Needed: a cover for the far end of a linear axis. It closes a bearing bore and the pocket of a strip tensioner. Heights are from the machine's bed, widths from the centre plane.

- End plate behind it: 40 mm wide, from 0.3 to 45 mm high, corners R2.
- The plate is cut away beyond ±11.5 mm, below 8.5 and from 30 to 39.5 mm high, for screw heads that must stay reachable.
- M3 threads in the plate at ±13, height 22, 5 mm deep.
- Tensioner pocket: 20 mm wide, 34.4 to 43.2 mm high, corners R1.5. Its slider comes up to 1.0 mm out of the plate's face when the axis is hot.
- Nothing may stand more than 3 mm off the plate.
- Load: handling only. Surroundings 0 to 80 °C.
- Quantity: 1000 a year.

The cover carries no load, so flat 5052 sheet, 2 mm thick, is enough. The laser cuts it to the end plate's outline, including the cut-aways, so the end plate's screws can be reached with the cover on.

The slider is the one complication. A recess 1.2 mm deep is milled in the inner face, which gives it 0.2 mm to spare at the hot end and leaves 0.8 mm of sheet. The recess is 20.8 x 9.6 mm, 0.4 mm wider than the pocket all round, so a small offset at assembly can't catch the slider. That keeps it 1.1 mm from the upper cut-aways.

Two countersunk M3 screws hold the cover. Their sinks are 6.7 mm across and 1.65 deep, so the heads lie flush within the sheet. It is tumbled to take off the cut edges, then anodised.

The model, in FreeCAD:

```python
"""End cover. Its inner face lies on z = 0; x is the width from the centre plane, y the height above the machine's bed."""

import FreeCAD as App
import Part
from FreeCAD import Vector

WIDTH = 40
EDGE_R = 2  # outer corners, as on the end plate
BED_GAP = 0.3  # end plate and cover stand clear of the machine's bed
CLEAR = {3: 3.4, 4: 4.5, 5: 5.5}  # clearance holes
HOUSING_H = 45
NOTCH_Y, NOTCH_R, NOTCH_ZS = 11.5, 3, [(-5, 8.5), (30, 39.5)]  # room for the screw heads
WELL_W = 20
WELL_ZS = (34.4, 43.2)
WELL_R = 1.5
COVER_T = 2
COVER_SCREWS = [(-13, 22), (13, 22)]
COVER_SINK_D = 6.7  # for countersunk screws ISO 10642 M3
COVER_RECESS, COVER_RECESS_ROOM = 1.2, 0.4  # the well runs on into the cover, wider all round, for the slider when the strip is hot
COVER_RECESS_W, COVER_RECESS_H, COVER_RECESS_R = WELL_W + 2 * COVER_RECESS_ROOM, WELL_ZS[1] - WELL_ZS[0] + 2 * COVER_RECESS_ROOM, WELL_R + COVER_RECESS_ROOM
SLIDER_Z = sum(WELL_ZS) / 2


def rounded_box(x, y, width, height, r, thickness):
    """A plate on z = 0 with rounded corners, centred on x and standing on y."""
    box = Part.makeBox(width, height, thickness, Vector(x - width / 2, y, 0))
    return box.makeFillet(r, [e for e in box.Edges if e.BoundBox.ZLength > thickness / 2])


def bore(part, place, d, depth, lead_in=0):
    """A flat-bottomed hole under the given place."""
    part = part.cut(Part.makeCylinder(d / 2, depth, place - Vector(0, 0, depth)))
    if lead_in:
        part = part.cut(Part.makeCone(d / 2, d / 2 + lead_in, lead_in, place - Vector(0, 0, lead_in)))
    return part


cover = rounded_box(0, BED_GAP, WIDTH, HOUSING_H - BED_GAP, EDGE_R, COVER_T)
for low, high in NOTCH_ZS:
    for x in (-WIDTH / 2, WIDTH / 2):
        cover = cover.cut(rounded_box(x, low, WIDTH - 2 * NOTCH_Y, high - low, NOTCH_R, COVER_T))

cover = cover.cut(rounded_box(0, SLIDER_Z - COVER_RECESS_H / 2, COVER_RECESS_W, COVER_RECESS_H, COVER_RECESS_R, COVER_RECESS))

for y, z in COVER_SCREWS:
    cover = bore(cover, Vector(y, z, COVER_T), CLEAR[3], COVER_T, (COVER_SINK_D - CLEAR[3]) / 2)

result = cover
Part.show(result)
```
